Each arm latch on our folding multicopter is drawn by a pair of knobs, one at each end of a cross pin. The user pinches both and pulls them sideways, square to the pin, against a spring that rises from 5 to 9 N by the time the arm is free. Gloves are likely, and a newcomer should see at once what to pull.

The pin is 4.85 mm in diameter, stands 1.7 mm out of the bracket's side and is tapped M2.5, 6 mm deep. An M2.5 x 8 cap screw, head 4.5 mm across and 2.5 mm high, holds the knob. The knob slides along the bracket and must not rub on it. There is 8.5 mm from the pin's axis up to the deck above, and 12 mm outward from the bracket. It snaps back often, so keep it light. 6,000 a year.

Light, round and easy to see: I turn it from 6061 bar and anodise it red. At 10 mm across and 9 mm long it fits under the deck and still gives each finger enough to pull on. A waist of 8.6 mm between two rims keeps gloved fingers from sliding off.

A bore of 4.9 mm, 1.5 mm deep, centres it on the pin. The pin stands out 1.7 mm, so the knob seats on its end and stays 0.2 mm clear of the bracket, however hard the screw is drawn.

From outside, a cup 6.5 mm wide and 4.5 mm deep takes the screw's head, which ends 2 mm below the rim and can't scratch. The cup also takes out weight. The 3 mm of metal left between cup and bore lets an 8 mm screw reach 5 mm into the pin's 6 mm thread.

The part in CadQuery (millimetres):

```python
"""Knob."""

import math
import cadquery as cq


def tan(degrees):
    return math.tan(math.radians(degrees))


CLEAR_M25 = 2.7
EDGE_BREAK = 0.3
KNOB_D, KNOB_L, KNOB_WAIST_D, KNOB_RIMS = 10, 9, 8.6, (2, 3)
KNOB_CUP_D, KNOB_CUP_DEPTH = 6.5, 4.5
KNOB_PILOT_D = 4.9
KNOB_PILOT = 1.5


def knob_outline():
    """Radius and height of the knob's outside, from its end at the bracket outward."""
    r, waist, (foot, rim) = KNOB_D / 2, KNOB_WAIST_D / 2, KNOB_RIMS
    slope = (r - waist) / tan(30)
    return [(r - EDGE_BREAK, 0), (r, EDGE_BREAK), (r, foot), (waist, foot + slope), (waist, KNOB_L - rim - slope), (r, KNOB_L - rim),
            (r, KNOB_L - EDGE_BREAK), (r - EDGE_BREAK, KNOB_L)]


knob = (
    cq.Workplane("XZ")
    .polyline([(0, 0), *knob_outline(), (0, KNOB_L)])
    .close()
    .revolve(360, (0, 0, 0), (0, 1, 0))
    .faces("<Z").workplane(origin=(0, 0, 0))
    .hole(KNOB_PILOT_D, KNOB_PILOT)
    .faces(">Z").workplane(origin=(0, 0, KNOB_L))
    .cboreHole(CLEAR_M25, KNOB_CUP_D, KNOB_CUP_DEPTH)
)
knob = (
    knob.faces("<Z or >Z")
    .edges("%CIRCLE")
    .filter(lambda e: e.radius() < KNOB_WAIST_D / 2)
    .chamfer(EDGE_BREAK)
)

result = knob
```
